Eighty a year, two to a machine. This block bridges two steel side plates above a bar and takes the thrust of a clamping lever, which pinches the bar onto a rail head.

Datum: s from the rail head's side face, positive away from the rail; z from the rail top, mm.
- The bar is 25 wide and its top lies at z 40.
- The side plates stand 25.4 apart. Each has two holes for M6 screws at s −31 and 31, z 48.5.
- A hook on the same plates bears under the rail head at s −14. The lever should push nearly in line with it.
- The lever has an M8 stud, 25 long, that bears on the bar; its collar then stands at z 65.
- A strong hand gives 8.6 kN at the stud.
- It is used outdoors and often re-tightened.

The cap is a short beam with the lever's thrust between its end screws. I saw it from 25.4 × 16 flat bar in 6061, so the stock width sets the gap between the plates. It is 80 long, which puts the M6 holes' axes 9 from its ends.

The M8 thread is at s −18, only 4 from the hook's line, so the side plates are twisted little. There the moment is 8600 × 13 × 49 / 62 = 88 N m. The section beside the thread is 17.4 × 16 and sees about 120 MPa, less than half the yield strength.

The lever's thread runs through the full 16 mm, twice its diameter, which aluminium needs for repeated tightening. The M6 holes are tapped right through, so each takes a screw from both sides. The cap's underside clears the bar by 0.5 and its top stays 8.5 below the lever's collar. All holes are drilled in a jig.

CAD program (FreeCAD, mm):

```python
"""Long cap. x runs across the bar, y is s, and z = 0 is the cap's middle, 48.5 above the rail top."""

import FreeCAD as App
import Part
from FreeCAD import Vector

LEFT = Vector(-1, 0, 0)
DOWN = Vector(0, 0, -1)


def pair(middle, apart):
    return (middle - apart / 2, middle + apart / 2)


SLOT_W = 25.4
CAP_H = 16
LONG_CAP_L = 80
CAP_SCREW_EDGE = 9
LOCK_S = -18
LOCK_M = 8
FRONT_CHEEK_M = 6

cheeks = [Part.makeCylinder(FRONT_CHEEK_M / 2, SLOT_W, Vector(SLOT_W / 2, y, 0), LEFT)
          for y in pair(0, LONG_CAP_L - 2 * CAP_SCREW_EDGE)]
lock = Part.makeCylinder(LOCK_M / 2, CAP_H, Vector(0, LOCK_S, CAP_H / 2), DOWN)

cap = Part.makeBox(SLOT_W, LONG_CAP_L, CAP_H, Vector(-SLOT_W / 2, -LONG_CAP_L / 2, -CAP_H / 2))
cap = cap.cut(cheeks + [lock])

result = cap
Part.show(result)
```
